- Closes the feed chamber of a spray atomizer from below and drops the liquid into the middle of a spinning disc.
- Datum: disc axis and the seam with the chamber's upper half, z up.
- The upper half is glass-filled polypropylene. Its rim is a 47.4 mm circle with a bay that reaches x = 36.7 and is 9.4 mm wide at its end; the rim's inside lies 2.1 mm in.
- A fixed tube round the shaft comes down the axis to z = −13, about 11 mm across.
- The disc's spinning cover has its top at z = −14, with a 28 mm opening.
- Liquid enters from above at x = 30, up to 7 L/min.
- Must be tight at the seam for life, against pesticides and fertiliser.
- 80,000 a year.

The seam should stay tight without a gasket, so I use the upper half's own material, PP-GF30, and weld the rims. The funnel repeats the rim's outline with a 2.1 mm wall, which gives the weld its full width.

Depth is set by the spinning cover. The underside is at z = −13, leaving 1 mm of air. The floor is 2 mm thick with a 1.2 mm radius at its foot.

The outlet is a 19 mm hole round the 11 mm shaft tube. This ring has about 190 mm², so 7 L/min falls through at 0.6 m/s. It is also 9 mm narrower than the cover's opening, so the stream lands inside the disc and doesn't strike the cover's edge.

The walls lean 2° and the part is a plain cup, which a two-part mould releases without slides.

The part in FreeCAD (millimetres):

```python
"""Atomizer funnel. The disc's axis is x = y = 0, z is up, and the seam lies at z = -181 (HEAD_LOW), not at 0."""

import math
import FreeCAD as App
import Part
from FreeCAD import Vector

Z = Vector(0, 0, 1)
CORNER_R = 1.2
LANCE_D = 47
HEAD_LOW = -181
FUNNEL_LOW = -194
FEED_X = 30


def outline(corners, z=0.0, inset=0.0):
    """A closed wire at height z through counter-clockwise corners (x, y) or (x, y, radius), moved inward by inset."""
    ends = []
    for before, here, after in zip(corners[-1:] + corners[:-1], corners, corners[1:] + corners[:1]):
        p = Vector(*here[:2], z)
        a = (p - Vector(*before[:2], z)).normalize()
        b = (Vector(*after[:2], z) - p).normalize()
        turn = math.atan2(a.cross(b).z, a.dot(b))
        p = p + Z.cross(a + b) * (inset / (1 + a.dot(b)))
        r = max(here[2] - inset * math.copysign(1, turn), 0.4) if len(here) > 2 else 0
        back = r * math.tan(abs(turn) / 2)
        ends.append((p - a * back, p + (b - a).normalize() * (math.hypot(r, back) - r), p + b * back) if r else (p,))
    edges = []
    for here, after in zip(ends, ends[1:] + ends[:1]):
        if len(here) > 1:
            edges.append(Part.Arc(*here).toShape())
        edges.append(Part.LineSegment(here[-1], after[0]).toShape())
    return Part.Wire(edges)


def pad(corners, z0, z1, draft=1.0, inset=0.0):
    """An extrusion of the outline that narrows from z0 to z1 by the draft angle."""
    narrowed = inset + abs(z1 - z0) * math.tan(math.radians(draft))
    return Part.makeLoft([outline(corners, z0, inset), outline(corners, z1, narrowed)], True, True)


def boss(d, z0, z1, draft=1.0):
    """A round boss, d across at z0, that narrows down to z1."""
    h = z0 - z1
    return Part.makeCone(d / 2 - h * math.tan(math.radians(draft)), d / 2, h, Vector(0, 0, z1))


def teardrop(z0, z1, wall=0.0):
    """The plan of the feed chamber: round, with a bay under the hose."""
    bay = pad([(10, -14), (FEED_X + 7, -5, 5), (FEED_X + 7, 5, 5), (10, 14)], z0, z1, 2, wall)
    return boss(LANCE_D + 1 - 2 * wall, z0, z1, draft=2).fuse(bay).removeSplitter()


def feed_chamber(floor):
    """The chamber's hollow, from its seam to a rounded floor."""
    room = teardrop(HEAD_LOW, floor, 2.4)
    floor_edges = [e for e in room.Edges if all(abs(v.Z - floor) < 1e-3 for v in e.Vertexes)]
    return room.makeFillet(CORNER_R, floor_edges)


funnel = teardrop(HEAD_LOW, FUNNEL_LOW, 0.3)
funnel = funnel.cut(feed_chamber(FUNNEL_LOW + 2))
funnel = funnel.cut(Part.makeCylinder(19 / 2, HEAD_LOW - FUNNEL_LOW, Vector(0, 0, FUNNEL_LOW)))

result = funnel.removeSplitter()
Part.show(result)
```
